A reception robot's mast is made of square aluminium tubes, 40 mm outside with 3 mm walls, and bolts of M5, M6 and M8 pass right across them. We need a piece that carries the clamping force through the hollow tube, so that the walls don't cave in. It goes in through a 14.5 mm hole in one wall, stands on the inside of the opposite wall, and must end level with the outside of the wall it came through. The tightest M8 bolt pulls with about 15 kN. One piece should serve all three bolt sizes; 300 are needed a year, for dry indoor use.

The distance from the inside of the far wall to the outside of the near one is 40 - 3 = 37 mm, and that is the length. A plain tube does the job, sawn square and deburred.

I take 14 mm outside, which slips into the 14.5 mm hole, with a 2.5 mm wall. The 9 mm bore clears M8 and so also takes the smaller bolts. The section is π/4 x (14² - 9²) = 90 mm², so 15 kN gives 166 MPa, below the 235 MPa yield of mild steel. The clamped part bears straight on the sleeve's end, and the thin wall beside it carries almost nothing. Zinc plating is enough indoors.

The part in CadQuery (millimetres):

```python
"""Rail sleeve."""

import cadquery as cq

RAIL = 40
RAIL_WALL = 3
SLEEVE_D = 14
SLEEVE_WALL = 2.5

result = (
    cq.Workplane("XY")
    .circle(SLEEVE_D / 2)
    .circle(SLEEVE_D / 2 - SLEEVE_WALL)
    .extrude(RAIL - RAIL_WALL)
)
```
